Thumb stick for a toy's hand controller, joining a bought two-axis module to a separate thumb tip. All heights count from the module's pivot.

- Module lever: 4 mm round, with two flats 3 mm apart from 6.5 mm up to its end at 11.5 mm. The module's upper corners reach 11.3 mm from the pivot.
- Face of the case: a window 19 mm square with corners rounded to 5.5 mm, its underside 10 mm up. The stick must hide the inside when tilted 25° on either axis, and must not come out through the window.
- Tip: 3.84 mm bore, 4 mm deep, starting 22.5 mm up, with three crush ribs that reach in to a 3.6 mm circle and grip the stem; its top is at 31 mm.
- Thumb force 2 N; a 10 N sideways shove at the top must not break it.
- The tip goes on after the case is closed.
- No slides. 400,000 a year, two per controller.

A dome centred on the pivot hides the inside at 25° on either axis without rubbing. Its room is set: the module reaches 11.3 mm and the window's edge lies 13.8 mm from the pivot. So the dome is 12.0 mm inside and 13.1 mm outside. Its skirt runs 80° down. At 25° tilt the edge still stands 13.1 x sin 55° = 10.7 mm out, past the window's 9.5 mm. Toward a corner it stands 13.1 x sin 61.3° = 11.5 mm out, and the rounded corner lies at 9.5 x 1.414 - 5.5 x 0.414 = 11.2 mm. With both axes hard over, a slit opens in one corner.

The dome is wider than the window and keeps the stick in. The socket grips the lever's flats over 4.5 mm with 0.04 mm interference.

The stem tapers from 4.5 to 3.8 mm and enters the tip at full width, with no thin spigot. At its foot 10 N gives 10 x 17.3 = 173 N·mm, or about 20 MPa, which ABS carries. Dome and socket open downward, so one core forms both.

CAD program (FreeCAD, mm):

```python
"""Stick."""

import math
import FreeCAD as App
import Part
from FreeCAD import Vector

DRAFT = 1  # degrees, on walls, posts and bosses
DOME_R, DOME_WALL, DOME_SKIRT, STEM_D, STEM_TOP, SPIGOT_D, SPIGOT_L = 13.1, 1.1, 80, 4.5, 22.5, 3.8, 4
LEVER_D = 4
LEVER_FLAT = 3
LEVER_L = 11.5
LEVER_GRIP = 4.5


def peg(d, height, draft=DRAFT):
    """A drafted round post of diameter d at z = 0 that narrows toward height."""
    return Part.makeCone(d / 2, d / 2 - height * math.tan(math.radians(draft)), height)


def lever_end(length, fit=0.0):
    width, depth = LEVER_FLAT + 2 * fit, 2 * LEVER_D
    rod = Part.makeCylinder(LEVER_D / 2 + fit, length)
    return rod.common(Part.makeBox(width, depth, length, Vector(-width / 2, -depth / 2, 0)))


def make_stick():
    """Domed skirt and stem, which runs into the tip at its full width; the origin is the gimbal's pivot."""
    inner, socket, foot, top = DOME_R - DOME_WALL, LEVER_D / 2 + 1.3, LEVER_L - LEVER_GRIP, STEM_TOP + SPIGOT_L
    dome = Part.makeSphere(DOME_R, Vector(0, 0, 0), Vector(0, 0, 1), 90 - DOME_SKIRT, 90, 360)
    dome = dome.cut(Part.makeSphere(inner))

    side = [(0, foot), (socket - 0.4, foot), (socket, foot + 0.6), (socket + 0.1, inner + 0.2), (STEM_D / 2 + 0.7, DOME_R - 0.3), (STEM_D / 2, DOME_R + 0.6),
            (SPIGOT_D / 2, STEM_TOP), (SPIGOT_D / 2 - 0.03, top - 0.3), (SPIGOT_D / 2 - 0.3, top), (0, top), (0, foot)]
    profile = Part.Face(Part.makePolygon([Vector(x, 0, z) for x, z in side]))
    stem = profile.revolve(Vector(0, 0, 0), Vector(0, 0, 1), 360)
    stick = dome.fuse(stem).removeSplitter()

    # pressed on the lever's flats; the dome keeps it captive under the face
    stick = stick.cut(lever_end(LEVER_GRIP, -0.02).translated(Vector(0, 0, foot)))
    stick = stick.cut(peg(1.6, 5).translated(Vector(0, 0, LEVER_L)))
    return stick.removeSplitter()


result = make_stick()
Part.show(result)
```
